- A wing on a tiny flapping flyer turns on a steel pin. A thin film spring above the pin brings it back, and its free tail must slide in the wing's root instead of being clamped. This part makes the room for that tail, between two cover skins.
- Datum: the hinge line, and the middle of the hinge along it.
- Cover skins: 5.3 mm wide, from 0.7 to 3.4 mm behind the line, bonded to both faces of this part.
- Film tail: 4.4 mm wide, 0.025 mm thick, ending 2.1 mm behind the line. It slides up to 0.4 mm further in and 0.25 mm out, once each in every beat at 25 Hz, and must stay dry.
- Assembly pins: 0.4 mm, at 1.5 mm each side of the middle and 3.0 mm behind the line.
- 40 a year.

I need a slot that is barely higher than the film but never pinches it. A U cut by laser from phenolic laminate, 0.07 mm thick with the adhesive on both its faces, does it: the sheet's thickness sets the height, and 0.07 less 0.025 leaves 0.045 mm for the film.

The mouth of the U faces the hinge. It is 4.6 mm wide, 0.1 mm clear on each side of the tail. It ends 2.6 mm behind the hinge line; the tail reaches 2.1 + 0.4 = 2.5 mm at most, so it never strikes the end. Fully out, it still has 1.15 mm inside.

The outside matches the cover skins, which leaves two legs 0.35 mm wide and a back web 0.8 mm deep. Both pin holes sit in the middle of that web, so the pins locate the piece without entering the pocket. All of the U is bonding area. The sheet adhesive goes on both faces of this sheet before the laser cuts it, and none goes on the inner faces of the cover skins, where it would grip the film. So the pocket stays free of adhesive.

The part in build123d (millimetres):

```python
"""Hinge spacer. Between the cover skins it leaves a dry pocket, in which the film's tail slides 0.4 in and 0.25 out."""

from build123d import *

SHEET = 0.15  # plate()'s default thickness, not used for this part
SKIN = 0.07  # this part's thickness, with the sheet adhesive on both faces
PITCH_GAP = 1.4  # free length of the film; the pocket's mouth is half of it behind the hinge line
LAY_UP_D, LAY_UP_X = 0.4, 1.5
SHEATH_HOLE = 3
HINGE_FROM, HINGE_TO = 3, 8.3
HINGE_REAR = 3.4
FILM_WIDTH = 4.4
SHEATH_WIDTH, SHEATH_END = HINGE_TO - HINGE_FROM, 2.6
END_PLAY = 0.1


def patch(x0, x1, y0, y1, radius=0, mode=Mode.ADD):
    with Locations(((x0 + x1) / 2, (y0 + y1) / 2)):
        if radius:
            RectangleRounded(abs(x1 - x0), abs(y1 - y0), radius, mode=mode)
        else:
            Rectangle(abs(x1 - x0), abs(y1 - y0), mode=mode)


def tabs(points, width, height, mode=Mode.ADD):
    with Locations(*points):
        Rectangle(width, height, mode=mode)


def holes(points, diameter=LAY_UP_D, mode=Mode.SUBTRACT):
    with Locations(*points):
        Circle(diameter / 2, mode=mode)


def pairs(x, *rows):
    return [(side * x, y) for y in rows for side in (1, -1)]


def plate(sketch, thickness=SHEET):
    with BuildPart() as part:
        extrude(sketch.sketch, thickness / 2, dir=(0, 0, 1), both=True)
    return part.part


with BuildSketch() as sketch:
    patch(-SHEATH_WIDTH / 2, SHEATH_WIDTH / 2, PITCH_GAP / 2, HINGE_REAR)
    tabs([(0, 0)], FILM_WIDTH + 2 * END_PLAY, 2 * SHEATH_END, Mode.SUBTRACT)
    holes(pairs(LAY_UP_X, SHEATH_HOLE))

result = plate(sketch, SKIN)
```
